- Job: carry and turn the screw that feeds granules to a drone's spreading disc.
- Datum: end of the gear motor's output shaft. That shaft is 12 mm across, with a flat 5 mm from its axis, and reaches 25 mm into this part.
- On the part sit, in a row, a 3 mm guard disc, 8 to 11 mm from the datum toward the motor, then four plastic flights of 56 mm each. All have hexagonal bores 22.3 mm across flats. An end cap with a 6.4 mm hole closes the row.
- The row must be held tight endwise, and come off for cleaning.
- Torque 2.6 N m, 7 N m at peak; up to 900 rpm. There is no far bearing, and the flights run 3 mm clear of their barrel.
- Fertilizer dust and wash water.
- 20,000 a year.

The flights' hexagonal bores drive without keys, so the shaft is 22 mm hexagon bar, simply sawn to 240.4 mm. Aluminium 6061-T6, anodised, keeps the overhung weight low. Where it is bored, peak torque gives only about 7,000 / 1,900 = 3.7 MPa.

The motor end is reamed to 12.03 mm, 27 mm deep. Over the 25 mm of grip, 0.03 mm of play lets the far end move about 0.3 mm, well inside the barrel's 3 mm.

An M5 set screw bears on the motor shaft's flat. Its outer end stands proud and also stops the guard disc. The far end has an M6 thread for the cap's screw. The bar ends 0.6 mm inside the last flight, so that screw clamps the whole row against the set screw instead of bottoming on the bar.

CAD program (FreeCAD, mm):

```python
"""Auger shaft. z runs toward the motor; the end of the motor's shaft, the brief's datum, is at z = -12."""

import math
import FreeCAD as App
import Part
from FreeCAD import Vector

PITCH = {3: 0.5, 4: 0.7, 5: 0.8, 6: 1, 8: 1.25, 10: 1.5}
UP = Vector(0, 0, 1)
DOWN = Vector(0, 0, -1)
LEFT = Vector(0, -1, 0)
AUGER_HEX = 22
AUGER_PITCH = 56
AUGER_TURNS = 4
AUGER_NOSE, AUGER_START, AUGER_DISC_T = 13, -4, 3
AUGER_TAIL = AUGER_START - AUGER_TURNS * AUGER_PITCH
CAP_H = 25
GEAR_SHAFT = 12
GEAR_SHAFT_L = 37
SLEEVE_BORE = GEAR_SHAFT + 0.03


def drill(shape, bores):
    tools = []
    for at, along, d, depth, tap in bores:
        r = (d - PITCH[d] if tap else d) / 2
        if tap:
            tools.append(Part.makeCylinder(d / 2, tap, at, along))
        tools.append(Part.makeCylinder(r, depth, at, along))
        tools.append(Part.makeCone(r, 0, 0.6 * r, at + along * depth, along))
    return shape.cut(tools)


AUGER_SEAT = CAP_H - GEAR_SHAFT_L  # where the motor's shaft ends
AUGER_SHAFT_END, AUGER_SCREW_Z = AUGER_TAIL + 0.6, AUGER_START + AUGER_DISC_T + 2.5  # the end screw presses the row against the set screw
# at, along, d, depth, tap
AUGER_BORES = [(Vector(0, 0, AUGER_NOSE), DOWN, SLEEVE_BORE, AUGER_NOSE - AUGER_SEAT + 2, 0),
               (Vector(0, AUGER_HEX / 2, AUGER_SCREW_Z), LEFT, 5, 10, 8),
               (Vector(0, 0, AUGER_SHAFT_END), UP, 6, 18, 15)]


def hexagon(flats, z):
    r = flats / 2 / math.cos(math.pi / 6)
    points = [Vector(r * math.cos(i * math.pi / 3), r * math.sin(i * math.pi / 3), z) for i in range(6)]
    return Part.Face(Part.makePolygon(points + [points[0]]))


piece = hexagon(AUGER_HEX, AUGER_SHAFT_END).extrude(UP * (AUGER_NOSE - AUGER_SHAFT_END))
piece = drill(piece, AUGER_BORES)

result = piece
Part.show(result)
```
